Job: the air cylinder that drives a vacuum gate valve both ways, on plant air of 4.8 to 6.9 bar through two M5 fittings.

Heights are from its foot.
- Foot: rests on a 49.5 mm flange with a 29.7 mm bore and six holes for M3 screws on a 42 mm circle. A bushing's head, 17.96 mm across, stands 2 mm above the flange and centres the cylinder. The room inside the flange must breathe to the outside.
- Stem: 9.92 mm, sealed by an O-ring of 9.5 × 2 mm.
- Piston: 21.5 mm long with a 17.9 mm stroke, for a 54 mm bore. Its O-ring is about 55 mm across before it enters, and runs between 9.1 and 13.3 mm from the piston's lower end.
- Lid: M58 × 1 plug, 6 mm long, which stops the piston. It lands on a shoulder while a 1 mm gasket under its rim is squeezed to 0.8 mm.

The cylinder may be 80 mm tall. The piping carries the valve, so weight counts. It must last 100,000 cycles and bakes at 150 °C. 400 a year.

Nearly every surface is round about one axis, so this is a turned part. In 6061-T6 it weighs about a third of what steel would. Pressure asks little of the wall, even at its thinnest, 3.85 mm beside the lid's thread: 0.69 × 29.15/3.85 = 5 MPa. A PTFE coating lets the seals slide easily.

The floor is 7.8 mm thick. That takes M3 holes drilled 6.4 mm deep with 1.4 mm left under the air space, and on the axis an 18 mm recess for the bushing's head and the stem's O-ring groove.

The lid's shoulder is at 47.2 mm, which leaves 39.4 mm for the piston and its stroke. The rim is 5.2 mm higher, so the 6 mm plug lands with the gasket at 0.8 mm.

The M5 ports are at 10.5 and 43.7 mm. Above 39.3 mm the bore widens to 55.4 mm, so the piston's O-ring goes in past the upper port without being cut. In use it stops at 38.9 mm, still in the 54 mm bore.

A groove 3 mm wide and 1.5 mm deep across the foot vents the room below.

CAD program (CadQuery, mm):

```python
"""Cylinder."""

import cadquery as cq

EDGE = 0.3
FOOT_D = 49.5
FOOT_CIRCLE = 42
FOOT_BOLT = 3
CYL_D, CYL_L, CONE_L = 66, 52.4, 6.8
AIR_PORTS = (10.5, 43.7)
AIR_THREAD = 5
SPOT_D, SPOT_DEEP = 8, 0.5
VENT_W, VENT_DEEP, VENT_FROM = 3, 1.5, 13
CYL_BORE, CYL_FLOOR, ROD_HOLE = 54, 7.8, 10.3             # 1100 N at 4.8 bar
CYL_MOUTH, LEAD_FROM, LEAD_L = 55.4, 39.3, 1.8            # the piston's ring passes the upper port without touching it
REGISTER = 2.6                                            # the cylinder is centred on the head of the stem's bushing
FOOT_TAP, FOOT_CORE, FOOT_DRILL = 5.6, 2.5, 6.4
ROD_GROOVE_D, ROD_GROOVE_W, ROD_GROOVE_Z = 13.3, 2.65, 3.9
LID_THREAD = 58
LID_SEAT = 47.2
RELIEF = 1.5
BUSH_HEAD = 18

profile = [
    (ROD_HOLE / 2, REGISTER),
    (BUSH_HEAD / 2, REGISTER),
    (BUSH_HEAD / 2, 0),
    (FOOT_D / 2, 0),
    (CYL_D / 2, CONE_L),
    (CYL_D / 2, CYL_L - EDGE),
    (CYL_D / 2 - EDGE, CYL_L),
    (LID_THREAD / 2, CYL_L),
    (LID_THREAD / 2, LID_SEAT + RELIEF),
    ((LID_THREAD + EDGE) / 2, LID_SEAT + RELIEF),
    ((LID_THREAD + EDGE) / 2, LID_SEAT),
    (CYL_MOUTH / 2, LID_SEAT),
    (CYL_MOUTH / 2, LEAD_FROM + LEAD_L),
    (CYL_BORE / 2, LEAD_FROM),
    (CYL_BORE / 2, CYL_FLOOR),
    (ROD_HOLE / 2, CYL_FLOOR),
    (ROD_HOLE / 2, ROD_GROOVE_Z + ROD_GROOVE_W),
    (ROD_GROOVE_D / 2, ROD_GROOVE_Z + ROD_GROOVE_W),
    (ROD_GROOVE_D / 2, ROD_GROOVE_Z),
    (ROD_HOLE / 2, ROD_GROOVE_Z),
]

result = (
    cq.Workplane("XZ")
    .polyline(profile)
    .close()
    .revolve(360, (0, 0), (0, 1))
    .copyWorkplane(cq.Workplane("XY"))
    .polarArray(FOOT_CIRCLE / 2, 30, 360, 6)
    .circle(FOOT_BOLT / 2)
    .cutBlind(FOOT_TAP)
    .polarArray(FOOT_CIRCLE / 2, 30, 360, 6)
    .circle(FOOT_CORE / 2)
    .cutBlind(FOOT_DRILL)
    # vent of the room inside the flange
    .pushPoints([(FOOT_D / 2, 0)])
    .slot2D(2 * (FOOT_D / 2 - VENT_FROM) + VENT_W, VENT_W)
    .cutBlind(VENT_DEEP)
    .copyWorkplane(cq.Workplane("YZ", origin=(CYL_D / 2, 0, 0)))
    .pushPoints([(0, z) for z in AIR_PORTS])
    .cboreHole(AIR_THREAD, SPOT_D, SPOT_DEEP, CYL_D - CYL_BORE)
)
```
